A hood for a camera drone, 150 a year. Datum: body centre on the deck; x right as seen from ahead, y aft, z up.

Fixing: M3 studs, 14 mm tall, at (±20.45, -24.94) and (±13.67, 32.84), each with a 2.4 mm nut at its foot. Shorter screws with nuts, 4 mm high in all, are at (±15.55, -35.46) and (±21.13, 23.96).

Inside: a 27 mm square flight controller at y = 5. Its USB-C socket faces right at z = 5.7; plugs measure up to 12.35 x 6.5. Above it you carry a video unit, 33.5 square and 13 high, with M2 threads in its top on a 25.5 mm square. It gives off up to 9 W and is cooled only by flight air.

In front: a camera 20 wide and high, 14 deep, with a lens 15 across and 9 long. It tilts 0 to 35° on M2 side screws at y = -48, z = 22.6, and must survive falls. An antenna with a 4 mm soft stalk leans aft.

The hot video unit and the sun point to ASA, printed solid on its rim, with supports that come out through the open underside. Walls are 2 mm.

The video unit hangs from the roof with its base at z = 10, 1 mm above the largest USB plug, which enters through a 13.5 x 8 mm window. Air comes in round the camera and leaves by five gills a side and by a 16 x 34 mm hatch over the unit's lid.

Two cheeks carry the camera. They stand 0.4 mm off it except at a pad round each screw, so they can spring and hold the tilt by friction. They reach 3.3 mm ahead of the level lens and about 2 mm above it at full tilt, so a fall lands on them. A bar below has a flat and a slope that stop the camera at 0 and 35°.

Four feet sit on the stud nuts, with pockets above for lock nuts and their socket. The antenna pushes into a 3.8 mm socket that squeezes its stalk.

The model, in CadQuery:

```python
"""Canopy. A shell over flight controller and video unit, with two cheeks that carry and guard the camera."""

from math import cos, radians, sin, tan
import cadquery as cq

PLATE_T = 2
LEAD_IN = 0.4
GAP = 12
TOP_Z = PLATE_T + GAP
DECK_Z = TOP_Z + PLATE_T
BROW_Y = -39.5
TAIL_Y = 33.3
FC_Y = 5
FRONT = (18, -30.2, -25)
REAR = (17.4, 28.4, 40)
ROOT_SCREW = 5.8  # to each side of the arm
PRINT_PLAY = 0.2
NUT_H = 2.4
LOCKNUT_H = 4
M2_NUT_H = 1.6
WASHER_D = 5
SQUEEZE = 0.2
PCB_T, GROMMET_H = 1.6, 4
GROMMET_ROOM = GROMMET_H - 2 * SQUEEZE  # between its two nuts
FC_W = 27
FC_Z = DECK_Z + M2_NUT_H + (GROMMET_ROOM - PCB_T) / 2
USB_Z = 3.1
VTX_W, VTX_H, VTX_PATTERN, VTX_Y, VTX_Z = 33.5, 13, 25.5, 1, 10  # its height counts from the deck, and clears a USB-C plug by 1
CAMERA_W = 20
CAMERA_Y = -48
CAMERA_Z = 22.6
CAMERA_MOST = 35
ANTENNA_Y, ANTENNA_Z, ANTENNA_RISE = 31, 15, 35
STALK_BORE = 3.8
STALK_GRIP = 10
CANOPY = [(-68, 13.8, 43, 6), (-58, 14.2, 43, 6), (-48, 14.6, 41, 6), (-38, 15.2, 38, 5.5), (-29, 17.2, 35, 5), (-20, 20.4, 32.4, 5),
          (-11, 21.8, 30.6, 5), (-2, 22, 29.4, 5), (7, 22, 29, 5), (16, 21.4, 28.5, 5), (25, 18.6, 25.8, 4), (34, 13.4, 19.6, 3), (43, 6, 9.4, 2.4)]
CANOPY_WALL, CHEEK_BACK, BAY_BACK, CHEEK_SEAT, ARCH_POINTS = 2, -36, -35.5, 13.2, 17
CHEEK_PLAY, CHEEK_PAD_R, CHIN_FRONT, CHIN_BACK, CHIN_UNDER = 0.4, 5, -59, -45, 5
CANOPY_NOSE = [(BROW_Y + 1, 0), (-67.3, 12, 5), (-67.3, 39.8, 11), (-54, 39.8, 10), (BAY_BACK, 35.4)]
FOOT_R, FOOT_H, NUT_ROOM_R, SOCKET_ROOM_R, BOSS_WALL = 4, 9.4, 3.7, 4.6, 1.6
GILLS, GILL_PITCH, GILL_W, GILL_H, GILL_Z = 5, 6, 3.2, 11, 17.4
HATCH_W, HATCH_L, HATCH_R = 16, 34, 4
USB_W, USB_H = 13.5, 8  # for the largest USB-C overmould, 12.35 x 6.5
PRINTED_M3, PRINTED_M2, HEAD_SEAT_R, WEB_L, WEB_W = 3.4, 2.4, 2.7, 8, 3.6


def arm_place(arm, hand):
    """The root of an arm; hand is 1 on the right and -1 on the left."""
    x, y, sweep = arm
    return cq.Location((hand * x, y, 0), (0, 0, 1), sweep if hand > 0 else 180 - sweep)


def spot(place, x, y=0):
    return (place * cq.Location((x, y, 0))).toTuple()[0][:2]


SHORT_SCREWS = [spot(arm_place(arm, hand), 0, -hand * ROOT_SCREW) for arm in (FRONT, REAR) for hand in (1, -1)]
LONG_SCREWS = [spot(arm_place(arm, hand), 0, hand * ROOT_SCREW) for arm in (FRONT, REAR) for hand in (1, -1)]


def square(pitch, y=0):
    return [(i * pitch / 2, y + j * pitch / 2) for i in (1, -1) for j in (1, -1)]


def posts(points, radius, bottom, height):
    """Upright cylinders at the points."""
    return cq.Workplane("XY", origin=(0, 0, bottom)).pushPoints(points).circle(radius).extrude(height)


def outline(points):
    """A polygon through (x, y) or (x, y, corner radius)."""
    corners = [p[:2] for p in points]
    shape = cq.Sketch().polygon(corners + corners[:1])
    for x, y, radius in (p for p in points if len(p) == 3):
        shape = shape.reset().vertices(cq.selectors.NearestToPointSelector((x, y, 0))).fillet(radius)
    return shape.reset()


def both_sides(half):
    return half + [(-x, *rest) for x, *rest in reversed(half) if x]


def canopy_section(y, half, height, fullness, skirt):
    """An arch across the canopy, carried down by skirt below the deck."""
    turns = [radians(t) for t in range(0, 90, 2)]
    flank = [(half, -skirt)] + [(half * cos(t) ** (2 / fullness), height * sin(t) ** (2 / fullness)) for t in turns]
    arch = cq.Wire.makePolygon([cq.Vector(x, z, 0) for x, z in both_sides(flank + [(0, height)])])
    steps = range(ARCH_POINTS)
    points = [arch.positionAt(k / steps[-1]) for k in steps]
    return cq.Workplane("XZ", origin=(0, y, 0)).spline(points, parameters=list(steps)).close().val()


skin = [canopy_section(*row, 1) for row in CANOPY]
room = [canopy_section(y - (y > TAIL_Y) * CANOPY_WALL, half - CANOPY_WALL, height - CANOPY_WALL, full, 2) for y, half, height, full in CANOPY]
nose_y = CANOPY[0][0] - 1
crest_y, crest_z = CANOPY_NOSE[-1]
nose = outline([(nose_y, -2), (CANOPY_NOSE[0][0], -2), *CANOPY_NOSE, (crest_y, crest_z + 10), (nose_y, crest_z + 10)])
# The chin bar's flat top stops the camera when level, and its slope at full tilt. Cooling air comes in under it.
sill, ridge = CAMERA_Z - CAMERA_W / 2, CAMERA_Y - CAMERA_W / 2 * tan(radians(CAMERA_MOST / 2))
chin = outline([(CHIN_FRONT, CHIN_UNDER), (CHIN_BACK, CHIN_UNDER), (CHIN_BACK, sill - (CHIN_BACK - ridge) * tan(radians(CAMERA_MOST))),
                (ridge, sill), (CHIN_FRONT, sill)])
vtx_top = VTX_Z + VTX_H

hollow = (
    cq.Workplane(obj=cq.Solid.makeLoft(room))
    .cut(cq.Workplane("XY", origin=(0, CHEEK_BACK - CAMERA_W, 0)).box(3 * CAMERA_W, 2 * CAMERA_W, 5 * CAMERA_W))
    .cut(posts(LONG_SCREWS, SOCKET_ROOM_R + BOSS_WALL, -3 * VTX_H, 6 * VTX_H))
    .cut(posts(SHORT_SCREWS, NUT_ROOM_R + BOSS_WALL, -(LOCKNUT_H + CANOPY_WALL), 2 * (LOCKNUT_H + CANOPY_WALL)))
    .cut(posts(square(VTX_PATTERN, VTX_Y), HEAD_SEAT_R + BOSS_WALL, vtx_top, VTX_H))
    .cut(  # webs brace the tall front bosses
        cq.Workplane("XY", origin=(0, 0, vtx_top))
        .pushPoints([(hand * (VTX_PATTERN + WEB_L) / 2, VTX_Y - VTX_PATTERN / 2) for hand in (1, -1)])
        .rect(WEB_L, WEB_W)
        .extrude(VTX_H)
    )
)

canopy = (
    cq.Workplane(obj=cq.Solid.makeLoft(skin))
    .cut(hollow)
    .cut(cq.Workplane("XY").box(10 * CAMERA_W, 10 * CAMERA_W, CAMERA_W).translate((0, 0, -CAMERA_W / 2)))
)

# Camera bay: open ahead and above, for tilt and filters
canopy = (
    canopy
    .cut(cq.Workplane("XY", origin=(0, BAY_BACK - CAMERA_W, 0)).box(CAMERA_W + 2 * CHEEK_PLAY, 2 * CAMERA_W, 5 * CAMERA_W))
    .union(cq.Workplane("YZ", origin=(-CAMERA_W / 2 - 1, 0, 0)).placeSketch(chin).extrude(CAMERA_W + 2))
    .cut(cq.Workplane("YZ", origin=(-CAMERA_W, 0, 0)).placeSketch(nose).extrude(2 * CAMERA_W))
)

# The cheeks touch the camera only by a pad round each screw, where they can spring
for hand in (1, -1):
    outward = cq.Vector(hand, 0, 0)
    screw = cq.Vector(0, CAMERA_Y, CAMERA_Z)
    canopy = (
        canopy
        .union(cq.Solid.makeCone(CHEEK_PAD_R, CHEEK_PAD_R + 2 * CHEEK_PLAY, CHEEK_PLAY, screw + outward * (CAMERA_W / 2), outward))
        .cut(cq.Solid.makeCylinder(WASHER_D / 2 + PRINT_PLAY, 3 * CANOPY_WALL, screw + outward * CHEEK_SEAT, outward))
        .cut(cq.Solid.makeCylinder(PRINTED_M2 / 2, 4 * CANOPY_WALL, screw + outward * (CHEEK_SEAT - 2 * CANOPY_WALL), outward))
    )

# Feet on the long screws, with room for the nuts and their socket
canopy = (
    canopy
    .union(posts(LONG_SCREWS, FOOT_R, NUT_H, FOOT_H - NUT_H))
    .cut(posts(LONG_SCREWS, PRINTED_M3 / 2, NUT_H, FOOT_H))
)
for x, y in LONG_SCREWS:
    canopy = canopy.cut(cq.Solid.makeCone(PRINTED_M3 / 2 + LEAD_IN, PRINTED_M3 / 2, LEAD_IN, cq.Vector(x, y, NUT_H), cq.Vector(0, 0, 1)))
canopy = (
    canopy
    .cut(posts(LONG_SCREWS, NUT_ROOM_R, 0, NUT_H))
    .cut(posts(LONG_SCREWS, SOCKET_ROOM_R, FOOT_H, 2 * VTX_H))
    .cut(posts(SHORT_SCREWS, NUT_ROOM_R, 0, LOCKNUT_H + 0.5))
)

# The video transmitter hangs from the roof, on washers
vtx_screws = square(VTX_PATTERN, VTX_Y)
canopy = (
    canopy
    .cut(posts(vtx_screws, HEAD_SEAT_R, vtx_top + CANOPY_WALL, VTX_H))
    .cut(posts(vtx_screws, PRINTED_M2 / 2, vtx_top - CANOPY_WALL / 2, 3 * CANOPY_WALL))
)

stalk = cq.Vector(0, ANTENNA_Y, ANTENNA_Z)
rise = cq.Vector(0, cos(radians(ANTENNA_RISE)), sin(radians(ANTENNA_RISE)))
canopy = (
    canopy
    .union(cq.Solid.makeCylinder(STALK_BORE / 2 + BOSS_WALL, STALK_GRIP, stalk, rise))
    .cut(cq.Solid.makeCylinder(STALK_BORE / 2, 2 * STALK_GRIP, stalk - rise * STALK_GRIP, rise))
    .cut(cq.Solid.makeCone(STALK_BORE / 2, STALK_BORE / 2 + 2 * LEAD_IN, 3 * LEAD_IN, stalk + rise * (STALK_GRIP - 3 * LEAD_IN), rise))
)

# Air comes in round the camera and leaves by the gills, and by a hatch that lays the transmitter's grooved lid bare
gills = (
    cq.Workplane("YZ", origin=(-VTX_W, VTX_Y, GILL_Z))
    .rarray(GILL_PITCH, 1, GILLS, 1)
    .slot2D(GILL_H, GILL_W, 60)
    .extrude(2 * VTX_W)
)
hatch = (
    cq.Workplane("XY", origin=(0, VTX_Y, vtx_top))
    .rect(HATCH_W, HATCH_L)
    .extrude(VTX_H)
    .edges("|Z")
    .fillet(HATCH_R)
)
# The USB plug's window, on the right
usb_window = (
    cq.Workplane("YZ", origin=(FC_W / 2, FC_Y, FC_Z - DECK_Z + USB_Z))
    .rect(USB_W, USB_H)
    .extrude(FC_W)
    .edges("|X")
    .fillet(2)
)
canopy = canopy.cut(gills).cut(hatch).cut(usb_window)

result = canopy
```
